Before anyone touches the fuses, an earthing switch swings a pair of blades onto a fixed tongue at each of three poles. Design the blade for one side of the tongue; its partner on the other side is a separate part.

From the shaft's axis:
- The shaft is 30 mm across and turns 90°, quickly. Seen from this blade's side of the tongue, it closes anticlockwise.
- The tongue is 6 mm thick and 50 high when met, and its tip is 160 mm away. Other metal begins at 209 mm, so stay inside 205.
- At 130 mm a sprung M6 screw draws the pair together; its thread is in this blade. A spacer there keeps the open pair 5.8 mm apart.
- At the front pole, an M10 bolt for the earth braid passes both blades 40 mm beyond the axis, on the side away from the tip.

The pair shares 16 kA for 1 s. With the switch open, keep 120 mm of air to the tongue. It is dry inside. One design for all poles, 450 a year.

Fault current for one second decides the section, and the rest is about finding the tongue. The blade is laser-cut from 5 mm ETP copper, 30 mm wide. The narrowest copper that carries a blade's whole share lies beside the shaft's bore, on the way to the braid: (48 − 30.1) × 5 = 90 mm². Half of 16 kA is then 89 A/mm², which warms it by about 40 K in a second. Across the braid's hole the lug has only (28 − 11) × 5 = 85 mm², but part of the current has left for the braid by then; all of it would warm the copper there by about 45 K.

It reaches 190 mm from the axis, so 30 mm lie on the tongue.

The open pair stands 5.8 mm apart and the tongue is 6 mm thick, so a square edge would strike it. The leading edge is therefore ground to a bevel, 10 mm wide and 3.5 deep, over the last 45 mm.

The eye is 48 mm across with a 30.1 mm bore, a close gap for silver brazing to the shaft. It leaves 136 mm of air to the tongue. A lug on the far side has an 11 mm hole for the braid. Only the front pole uses it.

The part in FreeCAD (millimetres):

```python
"""Earthing blade."""

import math
import FreeCAD as App
import Part
from FreeCAD import Vector

PX = Vector(1, 0, 0)
CLEAR = {3: 3.4, 4: 4.5, 5: 5.5, 6: 6.6, 8: 9, 10: 11, 12: 13.5, 16: 17.5}
MV_BAR_W = 30
BLADE_T = 5
BLADE_BEVEL, BEVEL_L = (10, 3.5), 45  # the lead-in by which a pair of blades finds its tongue
EARTH_BLADE = 190
EARTH_SPRING_R = 130
EARTH_SHAFT_D = 30
BRAID_LUG = 40
HUB_R = 24
LUG_R = 14
CORNER_R = 8


def outline(points):
    """A closed outline on a plane."""
    return Part.Face(Part.makePolygon([*points, points[0]]))


def holes(shape, d, points, along, depth):
    return shape.cut([Part.makeCylinder(d / 2, depth, p, along) for p in points])


def span(limits):
    return limits[1] - limits[0]


def lead_in(shape, face, edge, z):
    """Bevels a blade's face on that side (1 or -1) along its edge at y, between two heights."""
    (width, depth), x = BLADE_BEVEL, face * BLADE_T / 2
    section = outline([
        Vector(x, edge, z[0]),
        Vector(x - face * depth, edge, z[0]),
        Vector(x, edge - math.copysign(width, edge), z[0]),
    ])
    return shape.cut(section.extrude(Vector(0, 0, span(z))))


def blade_profile(x):
    """The bar, the hub round the shaft and the braid's lug in one outline."""
    def at(y, z):
        return Vector(x, y, z)

    w = MV_BAR_W / 2
    bar_z = -math.sqrt(HUB_R**2 - w**2)  # where the bar meets the hub
    lug_z = math.sqrt(HUB_R**2 - LUG_R**2)  # where the lug meets the hub
    y, z = w - CORNER_R, CORNER_R - EARTH_BLADE  # centre of the bar's rounded corner
    m = CORNER_R * math.sqrt(0.5)
    edges = [
        Part.LineSegment(at(-w, z), at(-w, bar_z)),
        Part.Arc(at(-w, bar_z), at(-HUB_R, 0), at(-LUG_R, lug_z)),
        Part.LineSegment(at(-LUG_R, lug_z), at(-LUG_R, BRAID_LUG)),
        Part.Arc(at(-LUG_R, BRAID_LUG), at(0, BRAID_LUG + LUG_R), at(LUG_R, BRAID_LUG)),
        Part.LineSegment(at(LUG_R, BRAID_LUG), at(LUG_R, lug_z)),
        Part.Arc(at(LUG_R, lug_z), at(HUB_R, 0), at(w, bar_z)),
        Part.LineSegment(at(w, bar_z), at(w, z)),
        Part.Arc(at(w, z), at(y + m, z - m), at(y, -EARTH_BLADE)),
        Part.LineSegment(at(y, -EARTH_BLADE), at(-y, -EARTH_BLADE)),
        Part.Arc(at(-y, -EARTH_BLADE), at(-y - m, z - m), at(-w, z)),
    ]
    return Part.Face(Part.Wire([e.toShape() for e in edges]))


def earthing_blade(spring_hole, face):
    x = -BLADE_T / 2
    part = blade_profile(x).extrude(PX * BLADE_T)
    part = holes(part, EARTH_SHAFT_D + 0.1, [Vector(x, 0, 0)], PX, BLADE_T)
    part = holes(part, CLEAR[10], [Vector(x, 0, BRAID_LUG)], PX, BLADE_T)
    part = holes(part, spring_hole, [Vector(x, 0, -EARTH_SPRING_R)], PX, BLADE_T)
    return lead_in(part, face, MV_BAR_W / 2, (-EARTH_BLADE, BEVEL_L - EARTH_BLADE))


def make_earthing_blade():
    """Tapped for the screw of the contact spring."""
    return earthing_blade(6, -1)


result = make_earthing_blade()
Part.show(result)
```
